- Carries the head of a human-shaped robot on its shoulder beam.
- Datum: neck axis at the underside of the head, y rearward, z up.
- Head: a flat floor at z = 0, four M5 at x ±15, y −17 and 5. Cables rise into it through a 20 mm hole at y = −6.
- Beam: upright rear face at y = 22, four M5 threads at x ±14, z −108 and −124.
- Room: a fixed ring of 84 bore round the axis, just under the head, which the bracket mustn't touch.
- The screws into the beam are reached from behind, through an opening 170 x 104.
- Load: a 2 kg head, and a push of 50 N at its middle, z = 138.
- Dry interior; 300 a year.

The head sits above the beam and the beam's threads face backward, so the natural form is one bend: an upright leg behind the beam and a shelf under the head.

The push decides the section. At the upper beam screws its lever is 138 + 108 = 246 mm, so the moment is 12.3 N m. A leg 44 mm wide and 5 mm thick, less two 5.5 mm holes, has a modulus of 33 × 25/6 = 138 mm³. That gives 89 MPa, well below the 235 MPa yield of mild steel S235.

The sheet is laser cut, bent at a 5 mm inner radius and powder coated. The leg reaches 134 mm down, which takes in both rows of beam screws. The shelf runs forward to y = −26, past the front head screws.

The bracket's furthest corner lies 35 mm from the neck axis, so it clears the ring's 42 mm radius. A 20 mm hole in the shelf continues the cables' way.

The part in FreeCAD (millimetres):

```python
"""Neck bracket, from the brief's datum but turned a quarter: here x runs rearward and y across."""

import math

import FreeCAD as App
import Part
from FreeCAD import Vector

NECK_Y = 18
CHIN_Z = 1226
NECK_BORE, NECK_BORE_Y, NECK_SCREW_SPREAD = 20, -6, (30, 22)  # the cables' way into the head and the screws round it, from the neck's axis
MAST = 40
BEAM_Y = 20
BEAM_Z = 1110
NECK_W, NECK_T, NECK_FRONT_Y, NECK_Z0, NECK_BEAM_SPREAD = 44, 5, -8, 1092, (28, 16)  # the neck bracket is screwed on through the screen's opening
CLEAR = {3: 3.4, 4: 4.5, 5: 5.5, 6: 6.6, 8: 9}  # clearance holes of ISO 273


def grid(width, height, x=0, y=0):
    return [(x + i * width / 2, y + j * height / 2) for j in (-1, 1) for i in (-1, 1)]


NECK_SCREWS = grid(*NECK_SCREW_SPREAD, y=NECK_BORE_Y)


def bore(shape, places, diameter, depth, axis):
    """Cuts a hole through a wall at each place, depth to both sides."""
    return shape.cut([Part.makeCylinder(diameter / 2, 2 * depth, place - axis * depth, axis) for place in places])


NECK_BACK = BEAM_Y + (MAST + NECK_T) / 2 - NECK_Y


def bent_section(points, thickness, radius):
    """An arm forward from a leg that hangs down, with the bend's inner radius."""
    (back, bottom), (front, middle) = points
    y = -NECK_W / 2
    outer_x, inner_x = back + thickness / 2, back - thickness / 2
    top, under = middle + thickness / 2, middle - thickness / 2
    bend_x, bend_z = inner_x - radius, under - radius

    def bend_middle(r):
        return Vector(bend_x + r * math.sqrt(0.5), y, bend_z + r * math.sqrt(0.5))

    a = Vector(outer_x, y, bottom)
    b = Vector(outer_x, y, bend_z)
    c = Vector(bend_x, y, top)
    d = Vector(front, y, top)
    e = Vector(front, y, under)
    f = Vector(bend_x, y, under)
    g = Vector(inner_x, y, bend_z)
    h = Vector(inner_x, y, bottom)
    edges = [
        Part.LineSegment(a, b).toShape(),
        Part.Arc(b, bend_middle(radius + thickness), c).toShape(),
        Part.LineSegment(c, d).toShape(),
        Part.LineSegment(d, e).toShape(),
        Part.LineSegment(e, f).toShape(),
        Part.Arc(f, bend_middle(radius), g).toShape(),
        Part.LineSegment(g, h).toShape(),
        Part.LineSegment(h, a).toShape(),
    ]
    return Part.Face(Part.Wire(edges))


NECK_BEAM_SCREWS = grid(*NECK_BEAM_SPREAD)

section = bent_section([(NECK_BACK, NECK_Z0 - CHIN_Z), (NECK_FRONT_Y - NECK_Y, -NECK_T / 2)], NECK_T, NECK_T)
bracket = section.extrude(Vector(0, NECK_W, 0))
bracket = bore(bracket, [Vector(NECK_BORE_Y, 0, 0)], NECK_BORE, 2 * NECK_T, Vector(0, 0, 1))
bracket = bore(bracket, [Vector(y, x, 0) for x, y in NECK_SCREWS], CLEAR[5], 2 * NECK_T, Vector(0, 0, 1))
bracket = bore(bracket, [Vector(NECK_BACK, x, BEAM_Z - CHIN_Z + z) for x, z in NECK_BEAM_SCREWS], CLEAR[5], NECK_T, Vector(1, 0, 0))

result = bracket
Part.show(result)
```
